The left side of a machine's base needs a cover that keeps hands out of a 220 V compartment and lets hoses and leads in from a feeder box outside. We build 60 a year, one on each.

The opening in the frame is 670 wide and 540 high. Dimensions are from its centre, seen from outside, x to the right. Mounting blocks with M5 threads have their faces 3 mm behind the frame's outer face, at (±317, -40), (±317, 248) and (±250, -252), and the cover lies on them. A bought membrane plate, through which hoses and leads pass, snaps into a 320 x 70 mm window with R20 corners, centred at (-85, 85), in sheet 1.2 mm thick. An earth wire ends on a pressed-in M4 stud at (0, -170).

The cover carries only its own weight and a casual push. It must lie inside the opening, not over the frame.

The membrane plate snaps on to 1.2 mm sheet, and that settles the thickness. Six blocks hold the cover near its edges, so it can stay flat, and one laser cut makes it with no bending.

I cut it 666 x 536 mm, which leaves 2 mm all round in the opening for the frame's tolerance and the paint. The corners are R2. Six 5.5 mm holes match the M5 blocks. The window is cut at 320 x 70 with its R20 corners and nothing else round it, since the bought plate brings its own lip.

A 4 mm hole takes the earth stud. It is needed because the powder coat insulates the sheet from the frame, and a loose mains wire could otherwise make the cover live. DC01 takes both the stud and the powder well.

CAD program (CadQuery, mm):

```python
"""Left panel."""

import cadquery as cq

SIDES = (-1, 1)
CLEAR = {3: 3.4, 4: 4.5, 5: 5.5, 6: 6.6, 8: 9}

PROFILE = 40  # T-slot profile 40 x 40, slot 8
HALF = PROFILE / 2
DEPTH = 750
FLOOR_GAP, BASE_TOP = 70, 690
LOW_Z = FLOOR_GAP + HALF
TOP_Z = BASE_TOP - HALF
DECK_Z = FLOOR_GAP + PROFILE
SIDE_L = DEPTH - 2 * PROFILE
SHEET = 1.2  # all covers; bends have an inside radius of one thickness
GAP = 2
BLOCK_HOLE = 18
SIDE_PANEL = (SIDE_L - 2 * GAP, TOP_Z - LOW_Z - PROFILE - 2 * GAP)
BASE_MID = (LOW_Z + TOP_Z) / 2
SIDE_BLOCK_Z, SIDE_BLOCK_Y = (-40, 248), 250  # from the panel's middle
HOSE_BEND = 70  # least radius: the hoses carry screws, and a tighter bend flattens the bore until a screw's head sticks
FITTING_L = 18
ESCAPEMENT_Z = 549
BED_H = 16
HOSE_Z, ENTRY_ROWS = ESCAPEMENT_Z - BED_H - FITTING_L - HOSE_BEND, 40  # the hoses leave the box one bend below their fittings, the leads a row higher
HOSE_WINDOW, HOSE_WINDOW_AT, HOSE_WINDOW_R = (320, 70), (460, HOSE_Z + ENTRY_ROWS / 2), 20  # its place is y from the front of the machine's legs and z from the floor; the membrane plate shuts it
STUD_D = 4
PANEL_EARTH = (0, -170)


def rounded(size, radius, at=(0, 0)):
    return cq.Workplane("XY").center(*at).rect(*size).extrude(-SHEET).edges("|Z").fillet(radius)


SIDE_PANEL_SCREWS = [(s * (SIDE_L / 2 - BLOCK_HOLE), z) for s in SIDES for z in SIDE_BLOCK_Z] + [(s * SIDE_BLOCK_Y, DECK_Z + BLOCK_HOLE - BASE_MID) for s in SIDES]
PANEL_WINDOW_AT = (DEPTH / 2 - HOSE_WINDOW_AT[0], HOSE_WINDOW_AT[1] - BASE_MID)


def panel(size, screws):
    return (
        rounded(size, 2)
        .faces(">Z")
        .workplane(origin=(0, 0, 0))
        .pushPoints(screws)
        .hole(CLEAR[5])
        .faces(">Z")
        .workplane(origin=(0, 0, 0))
        .pushPoints([PANEL_EARTH])
        .hole(STUD_D)
    )


result = panel(SIDE_PANEL, SIDE_PANEL_SCREWS).cut(rounded(HOSE_WINDOW, HOSE_WINDOW_R, PANEL_WINDOW_AT))
```
